An infrared obstacle sensor in a toy looks out through two small openings, one for its emitter and one for its receiver, and each needs a window. The openings lie in the seam of a two-part housing, half in each part. They taper through a 1.2 mm wall from 3.4 mm outside to 2.9 mm inside. Behind the wall, the housing's roof lies 2 mm above the openings' axis, and the edge of a circuit board lies 1.9 mm behind the wall's outer face. The window must pass infrared light, hide the parts behind it, and resist being pushed in or picked out by a child. It is laid in before the housing is closed. Two go into each sensor, 60,000 a year.

The housing closes round the window, so the shape alone can hold it, without glue. A cone fills the tapered opening: 3.36 mm at the outer face and 2.84 at the inner one. It can't be pushed in, because the hole narrows. Behind the wall sits a flange 3.9 mm across and 0.5 thick, which can't come out through the 2.9 mm waist.

The flange stands 0.05 mm clear of the wall, and the cone has 0.02 to 0.03 mm all round. The flange passes 0.05 mm under the roof and ends 0.15 mm ahead of the board. The two housing parts therefore close on each other and not on the window.

The whole piece is 1.75 mm long. It is moulded in dark polycarbonate, which lets infrared through, looks black to the eye and is tough enough for a toy. The mould parts in a plane through the axis and opens across it, because the waist would lock a mould that opened along the axis. The flat faces then need half a degree of draft, at most 0.02 mm, which the model leaves out. The gate is on the flange's rim, hidden inside the housing.

On a rim that is round all the way, a gate scar more than 0.05 mm high could meet the roof and hold the housing open. The rim therefore has a flat at the gate, 1.65 mm from the axis, which gives the scar 0.3 mm of room within the round. The flat still lies 0.2 mm outside the edge of the waist, so the flange holds there too.

The model, in CadQuery:

```python
"""Infrared window. A dark window that passes infrared light; between its cone and its flange it is shut into the seam."""

import cadquery as cq

UNIT_WALL = 1.2
EYE = 3.4
EYE_WAIST = 2.9
EYE_FLANGE = 3.9
EYE_FLANGE_T = 0.5
EYE_GATE_FLAT = 1.65  # from the axis to the flat on the flange, which keeps the gate's scar off the roof


def turned(points):
    """The solid that an outline of (radius, z) sweeps about z."""
    return cq.Workplane("XZ").polyline(points).close().revolve(360, (0, 0, 0), (0, 1, 0))


seat = -UNIT_WALL - 0.05

eye = turned([(0, seat - EYE_FLANGE_T), (EYE_FLANGE / 2, seat - EYE_FLANGE_T), (EYE_FLANGE / 2, seat), (EYE_WAIST / 2 - 0.03, seat), (EYE / 2 - 0.02, 0), (0, 0)])
gate_flat = (  # cuts the flange only, not the cone
    cq.Workplane("XY")
    .box(UNIT_WALL, EYE_FLANGE, 2 * EYE_FLANGE_T)
    .translate((EYE_GATE_FLAT + UNIT_WALL / 2, 0, seat - EYE_FLANGE_T / 2))
)

result = eye.cut(gate_flat)
```
